Two boxed loudspeakers, each 120 x 45 x 22 mm with fixing holes 110 mm apart, need a housing on the back of a robot's screen, from which they sound to the rear. The housing closes against a flat steel plate with M4 threads at y ±159, at heights w 274 and 316. Another housing begins above it at w 394 and sends down the speaker leads in the middle, 25 mm behind the plate; the pillars' inner faces are at y ±175. Visitors can touch it, so fingers must not reach the cones. Up to 400 a year.

The speakers bring their own enclosures, so this part only holds, hides and guards them. It is an open box in white ABS with 3 mm walls, 298 mm wide and 70 mm high at the back, and 120 mm deep.

Both speakers screw onto 8 mm high bosses inside the back wall. In front of each, twelve slots of 36 x 3 mm let the sound out. At 3 mm they keep fingers away, and with 4 mm of wall between them the grille stays firm. They point along the mould's opening, so they need no slide.

The one opening that does is a 14 mm hole in the top wall for the leads. The sides widen by 1 degree toward the plate, so the box leaves its mould. Four ears take the M4 screws in 5 mm holes. ABS shrinks by about 1.6 mm over the 318 mm between them, for which the mould is cut larger; the holes' 1 mm of play takes up the scatter.

CAD program (build123d, mm):

```python
"""Speaker box. x lies across, along the brief's y; y is the brief's height w; z points to the back, and the steel plate's face is at z = -15."""

import math
from build123d import *

WALL = 3
DRAFT = 1
SCREEN_U = 55
HOUSING_DEEP = 38
BOX_HALF = 149
BOX_R = 4.5
SPEAKER_BOX_U, SPEAKER_BOX_W0, SPEAKER_BOX_W1 = -105, 260, 330
SHEET = 2
PILOT = {2.2: 1.8, 3.5: 2.8, 4.2: 3.4}  # holes for thread-forming screws
LOOSE_M4 = 5
LUG_W = 14
BOSS_D = 7
CARRIER_U = SCREEN_U - HOUSING_DEEP
BOX_EAR_Y = 159
BOX_EAR_T = 3
SPEAKER_EAR_WS = (274, 316)
SPEAKER_MID_W = (SPEAKER_BOX_W0 + SPEAKER_BOX_W1) / 2
BOSS_H = 8
SPEAKER_Y = 72
SPEAKER_HOLES = 110
SIDES = (-1, 1)  # left, right, seen from behind


def rod(d, start, way, length):
    return Solid.make_cylinder(d / 2, length, Plane(start, z_dir=way))


def slope(degrees):
    return math.tan(math.radians(degrees))


def cone(d, start, way, length, draft=DRAFT):
    """A boss or a core pin, which narrows from its start; a negative draft widens it."""
    return Solid.make_cone(d / 2, d / 2 - length * slope(draft), length, Plane(start, z_dir=way))


def pins(d, points, z0, z1):
    """Upright cylinders at points of the plan."""
    return [rod(d, (x, y, z0), (0, 0, 1), z1 - z0) for x, y in points]


def box_form(w0, w1, back, depth=0, past=0):
    """A rear box as a solid, so deep under its face and so far past its rim. It has its sizes at the back, and widens toward the plate."""
    with BuildPart() as form:
        with BuildSketch(Plane.XY.offset(-back - depth)):
            with Locations((0, (w0 + w1) / 2)):
                RectangleRounded(2 * (BOX_HALF - depth), w1 - w0 - 2 * depth, BOX_R + 1 - depth)
        extrude(amount=back + depth + SHEET - CARRIER_U - past, taper=-DRAFT)
        fillet(form.edges().group_by(Axis.Z)[-1], BOX_R - depth)
    return form.part


def open_box(w0, w1, back, ears, bosses):
    """A box that is open toward the plate, with ears on its sides and screw bosses on its floor."""
    z0, floor = SHEET - CARRIER_U, -back - WALL
    with BuildPart() as box:
        add(box_form(w0, w1, back))
        with BuildSketch(Plane.XY.offset(z0)):
            for s in SIDES:
                with Locations(*[(s * (BOX_HALF + 7), w) for w in ears]):
                    RectangleRounded(18, LUG_W + 2, 2)
                with Locations(*[(s * BOX_EAR_Y, w) for w in ears]):
                    Circle(LOOSE_M4 / 2, mode=Mode.SUBTRACT)
        extrude(amount=BOX_EAR_T)
        add(box_form(w0, w1, back, WALL, 1), mode=Mode.SUBTRACT)
        add([cone(BOSS_D, (x, y, floor - BOSS_H), (0, 0, 1), BOSS_H + 1, -DRAFT) for x, y in bosses])
        add(pins(PILOT[3.5], bosses, floor - BOSS_H, floor + 0.8), mode=Mode.SUBTRACT)
    return box.part


def speaker_screws():
    return [(s * SPEAKER_Y + k * SPEAKER_HOLES / 2, SPEAKER_MID_W) for s in SIDES for k in SIDES]


def speaker_way(reach=5):
    return rod(14, (0, SPEAKER_BOX_W1 - WALL, 10), (0, 1, 0), WALL + reach)


with BuildPart() as box:
    add(open_box(SPEAKER_BOX_W0, SPEAKER_BOX_W1, SPEAKER_BOX_U, SPEAKER_EAR_WS, speaker_screws()))
    with BuildSketch(Plane.XY.offset(-SPEAKER_BOX_U)):  # grilles
        with Locations(*[(s * SPEAKER_Y, SPEAKER_MID_W) for s in SIDES]):
            with GridLocations(7, 0, 12, 1):
                SlotOverall(36, 3, rotation=90)
    extrude(amount=-WALL, mode=Mode.SUBTRACT)
    add(speaker_way(), mode=Mode.SUBTRACT)

result = box.part
```
